A robot's battery pack stands on its chassis plate and needs holding down at two places along its length; this is the piece for one of them. Datum: the plate's top face and the pack's centre line.

The pack is 115 mm wide, weighs 6.2 kg, and its top is at 106.5 mm. It stands in a tray whose sides reach 60.5 mm from the centre line and 50 mm up. A foam pad, 100 x 20 and 10 thick, goes between your part and the pack and should be squeezed to 7 mm. The plate has 5.5 mm holes 73 mm to either side, and the fixings can be tightened only from below.

Frame members start 87 mm from the centre line, and nuts on a sliding deck pass at 118 mm, with the ends of their screws at 116 mm. In transport the robot may be tipped right over; each holder then bears 30 N. We build 600 of these a year.

I use a top-hat strap, laser cut from 1.5 mm DC01 and bent four times. It is 24 mm wide, enough for the 20 mm pad.

The crown's underside is at 113.5 mm, which squeezes the pad to 7 mm, and its top at 115 mm stays 3 mm under the deck's nuts and 1 mm under the ends of their screws. The legs stand 61.5 mm from the centre line, 1 mm clear of the tray. The feet end at 82 mm, inside the frame.

With the robot upside down, half the load acts at the middle of half the pad: 15 × (61.5 − 25) = 550 N mm. The section modulus is 9 mm³, so the crown sees about 60 MPa.

Each foot has a 5 mm hole for a pressed-in M5 stud that points down through the plate, so only a nut is turned from below. Tumbling takes off the sharp edges beside the pack, and zinc plating protects the steel.

CAD program (build123d, mm):

```python
"""Battery strap."""

from math import atan2, cos, sin
from build123d import *

PANEL = 1.5
BATTERY = (115, 300, 105)
TRAY_PLAY = 1.5
STRAP_W = 24
STRAP_STUD_X = 73
PAD_GAP = 7
BOTH = (1, -1)


def outline(points, radii=(), plane=Plane.XY):
    """A polygon with the given radius at each corner."""
    area = sum(a[0] * b[1] - a[1] * b[0] for a, b in zip(points, points[1:] + points[:1]))
    with BuildSketch(plane) as sketch:
        Polygon(*(points if area > 0 else points[::-1]), align=None)
        for point, radius in zip(points, radii):
            if radius:
                fillet(sketch.vertices().sort_by_distance(Vector(*point))[0], radius)
    return sketch.sketch


def beside(points, by):
    """The corners of a line that runs to the left of the given one, and how far it turns at each."""
    ways = [atan2(b[1] - a[1], b[0] - a[0]) for a, b in zip(points, points[1:])]
    corners, turns = [], []
    for (x, y), before, after in zip(points, ways[:1] + ways, ways + ways[-1:]):
        turn = atan2(sin(after - before), cos(after - before))
        reach, middle = by / cos(turn / 2), before + turn / 2
        corners.append((x - reach * sin(middle), y + reach * cos(middle)))
        turns.append(turn)
    return corners, turns


def folded(plane, points, thickness, radius=None):
    """The section of a bent sheet: one face runs through the points, and the metal lies to their left."""
    radius = radius or thickness
    other, turns = beside(points, thickness)
    near, far = ([0 if turn == 0 else radius + thickness * (s * turn > 0) for turn in turns] for s in BOTH)
    return outline(points + other[::-1], near + far[::-1], plane)


def hat(plane, foot, half, low, high, thickness):
    """A top-hat section: the feet's undersides at low, the crown's underside at high."""
    return folded(plane, [(-foot, low), (-half, low), (-half, high), (half, high), (half, low), (foot, low)], thickness)


with BuildPart() as part:
    extrude(hat(Plane.XZ, STRAP_STUD_X + 9, BATTERY[0] / 2 + TRAY_PLAY + PANEL + 1, 0, PANEL + BATTERY[2] + PAD_GAP, PANEL), STRAP_W / 2, both=True)
    with Locations(*[(s * STRAP_STUD_X, 0) for s in BOTH]):
        Hole(5 / 2)

result = part.part
```
